- Carries a sprung drive head on a gearmotor's shaft and turns it. One per dispensing valve, 600 a year.
- Datum: the gearhead's face, distances downwards.
- Shaft: 3.98 diameter, tip at 14.5, with a flat 1.5 from its axis between 4 and 14.5. A fixed pilot stands down to 1.5.
- Drive head: a sleeve of 6.0 bore whose top is at 13.6. It slides up by 2.3 and must do so freely. It is turned by a 2.5 mm cross pin, 8 long, at 17.7, which this part holds.
- Spring: 4 outside, 7.5 free, standing on the sleeve's floor at 25.1. It should be 5.3 long with the head down.
- The bore round all of this is 10 mm at its narrowest.
- Torque 0.18 N·m peak, both ways, at 414 rpm.

Shaft, cross pin and spring must share one slim part, so their holes are stacked along it. It is turned from 303 bar with a 9 mm collar above a 5.9 mm stem.

The collar is 8.5 mm long and runs from 2.5 to 11, 1 mm below the gearhead's pilot and 2.6 mm above the sleeve. Two M2.5 set screws in it bear on the shaft's flat. Its 2.5 mm wall makes a 3 mm screw end flush on the flat, so nothing catches in the 10 mm bore.

The shaft's reamed hole is 12.5 mm deep and ends 0.5 mm past the tip. The cross pin's hole is 0.02 mm under size for a press fit. It has about 0.9 mm of metal between it and the shaft's hole above, and as much above the spring's pocket below. Both holes need flat floors for that: the point of an ordinary 118° drill is 1.1 mm long at the shaft hole's 3.8 mm pilot and 1.3 mm at the 4.3 mm pocket, and would break into the pin's hole. The drill's point therefore stops short of each floor, and an end mill or a flat-bottomed drill finishes it.

The stem is 11.5 mm long, with 0.05 mm a side in the sleeve. Its 4.3 mm pocket, 2.7 mm deep, gives the spring its 5.3 mm.

CAD program (build123d, mm):

```python
"""Drive coupling.

Origin on the axis at the collar's underside, 11 mm below the gearhead's face; z points up, toward the gearhead.
COUPLING_Z and DRIVE_PIN_Z are heights in the whole valve; only their difference counts here.
"""

import math
from build123d import *

PRESS = 0.02
LEAD_IN = 0.3  # chamfer on pilots and seats
SHAFT_D = 4
COUPLING_Z, COUPLING_D, COUPLING_L, COUPLING_BORE = 120.5, 9, 8.5, 12.5
COUPLING_SCREWS = (2.2, 5.7)
STEM_D, STEM_L, STEM_PLAY = 6, 11.5, 0.1
DRIVE_PIN_D = 2.5
DRIVE_PIN_Z = 113.8
HEAD_SPRING_POCKET = 4.3
HEAD_SPRING_SINK = 2.7
HIGH = (Align.CENTER, Align.CENTER, Align.MAX)


def broken(points):
    """The corners of an outline; a third number on a point chamfers that corner."""
    out = []
    for k, p in enumerate(points):
        if len(p) == 2:
            out.append(p)
            continue
        for q in (points[k - 1], points[(k + 1) % len(points)]):
            run = math.dist(p[:2], q[:2])
            out.append((p[0] + (q[0] - p[0]) * p[2] / run, p[1] + (q[1] - p[1]) * p[2] / run))
    return out


def outline(points, plane=Plane.XY):
    """A sketch through these corners."""
    return plane * Face(Wire.make_polygon([Vector(*p) for p in broken(points)]))


def half_section(points):
    """The sketch of a round piece from (diameter, height) corners."""
    return outline([(p[0] / 2, *p[1:]) for p in points], Plane.XZ)


def on_top(z, places):
    return [Plane((x, y, z), z_dir=(0, 0, 1)) for x, y in places]


def on_underside(z, places):
    return [Plane((x, y, z), z_dir=(0, 0, -1)) for x, y in places]


def on_front(y, places):
    return [Plane((x, y, z), z_dir=(0, -1, 0)) for x, z in places]


def on_right(x, places):
    return [Plane((x, y, z), z_dir=(1, 0, 0)) for y, z in places]


def holes(faces, d, depth, mouth=0):
    """Holes into the piece in hand, with a lead-in chamfer if mouth is given."""
    with Locations(*faces):
        Cylinder(d / 2, depth, align=HIGH, mode=Mode.SUBTRACT)
        if mouth:
            Cone(d / 2, d / 2 + mouth, mouth, align=HIGH, mode=Mode.SUBTRACT)


def pilot_drill(d):
    return round(d - 0.2, 1)


def dowel_holes(faces, d, depth):
    """Reamed to depth; the pilot drill goes a little further."""
    holes(faces, d, depth, LEAD_IN)
    holes(faces, pilot_drill(d), depth + 0.6)


def turned(skin, bore=None):
    """The sketch between a skin and a bore, both listed from the bottom up."""
    return half_section([*skin, *(bore or [(0, skin[0][1]), (0, skin[-1][1])])[::-1]])


def coupling_skin():
    return [(STEM_D - STEM_PLAY, -STEM_L, LEAD_IN), (STEM_D - STEM_PLAY, 0), (COUPLING_D, 0, LEAD_IN), (COUPLING_D, COUPLING_L, LEAD_IN)]


def drive_pin_hole():
    return on_front((STEM_PLAY - STEM_D) / 2, [(0, DRIVE_PIN_Z - COUPLING_Z)])


sketch = turned(coupling_skin())
with BuildPart() as coupling:
    revolve(sketch, Axis.Z)
    dowel_holes(on_top(COUPLING_L, [(0, 0)]), SHAFT_D, COUPLING_BORE)
    holes(on_underside(-STEM_L, [(0, 0)]), HEAD_SPRING_POCKET, HEAD_SPRING_SINK)
    holes(drive_pin_hole(), DRIVE_PIN_D - PRESS, STEM_D)
    holes(on_right(COUPLING_D / 2, [(0, h) for h in COUPLING_SCREWS]), 2.5, COUPLING_D / 2)

result = coupling.part
```
